- Closes the cable opening in the back of a robot's wrist yoke. It comes off whenever cables are threaded.
- Datum: centre of the yoke's front face, x across, z up.
- The face is 82 wide and 76 high. Its opening is 54 × 71.
- M3 threads, 6 deep, at x ±34, z ±33.
- Two cheeks stand forward from the face's sides, 82 apart.
- The wrist swings in front of it about an axis across the yoke, 58 mm ahead of the face. Its corners sweep a radius of 54.8.
- No load beyond knocks and cable pressure. Rain and mud; the joint is bedded in liquid gasket.
- Five a year.

The swinging wrist leaves 58 − 54.8 = 3.2 mm in front of the yoke. A flat plate of 1.52 mm uses about half of that. The screw heads stand further forward, but they sit 33 mm above and below the axis, where the sweep has already curved away.

Nothing loads the cover, so 5052 sheet is enough, and a laser cuts outline and holes together. It is tumbled to take off the sharp edges, then painted.

It is 81 mm wide, which leaves 0.5 mm to each cheek so that it lifts straight out. Its full 76 mm height is needed, because the yoke offers only a 2.5 mm rim above and below the opening for the gasket. Four 3.4 mm holes clear the M3 screws.

CAD program (build123d, mm):

```python
"""Root cover. Opens the yoke for threading the cables. Origin on the wrist's swing axis; the yoke's front face is at y = 58"""

import math
from build123d import *

THIN = 1.52
CLEAR = {3: 3.4, 4: 4.5, 5: 5.5, 6: 6.6, 8: 9}


def pairs(*points):
    """Each point and its twin on the other side of the first axis."""
    return [(u, side * v) for u, v in points for side in (1, -1)]


def corners(u, v):
    return pairs((u, v), (-u, v))


YOKE_X = 41
YOKE_FRONT = 58
WRIST_HALF = 38
ROOT_COVER_BOLTS = corners(34, 33)
BASE = (Align.CENTER, Align.CENTER, Align.MIN)
UNIT = {"X": Vector(1, 0, 0), "Y": Vector(0, 1, 0), "Z": Vector(0, 0, 1)}


def across(axis, at):
    """The sketch plane square to an axis. Its coordinates are (y, z) across X, (x, z) across Y and (x, y) across Z."""
    return {"X": Plane.YZ.offset(at), "Y": Plane.XZ.offset(-at), "Z": Plane.XY.offset(at)}[axis]


def facing(axis, at, point, sign):
    """A place on that plane, with its own z along the axis (sign 1) or against it."""
    plane = across(axis, at)
    return Plane(plane.from_local_coords(point), x_dir=plane.x_dir, z_dir=UNIT[axis] * sign).location


def block(axis, start, end, u, v, radius=0, mode=Mode.ADD):
    """A rectangle from u[0] to u[1] and v[0] to v[1], extruded from start to end."""
    with BuildSketch(across(axis, start)) as outline:
        with Locations((sum(u) / 2, sum(v) / 2)):
            size = abs(u[1] - u[0]), abs(v[1] - v[0])
            RectangleRounded(*size, radius) if radius else Rectangle(*size)
    extrude(outline.sketch, abs(end - start), dir=UNIT[axis] * math.copysign(1, end - start), mode=mode)


def holes(axis, face, end, d, points=((0, 0),), mouth=0):
    """Holes from a face to an end, opened at 90 degrees to the diameter "mouth"."""
    with Locations(*[facing(axis, face, p, math.copysign(1, end - face)) for p in points]):
        Cylinder(d / 2, abs(end - face), align=BASE, mode=Mode.SUBTRACT)
        if mouth:
            Cone(mouth / 2, d / 2, (mouth - d) / 2, align=BASE, mode=Mode.SUBTRACT)


with BuildPart() as cover:
    block("Y", YOKE_FRONT - THIN, YOKE_FRONT, (0.5 - YOKE_X, YOKE_X - 0.5), (-WRIST_HALF, WRIST_HALF), 1)
    holes("Y", YOKE_FRONT - THIN, YOKE_FRONT, CLEAR[3], ROOT_COVER_BOLTS)

result = cover.part
```
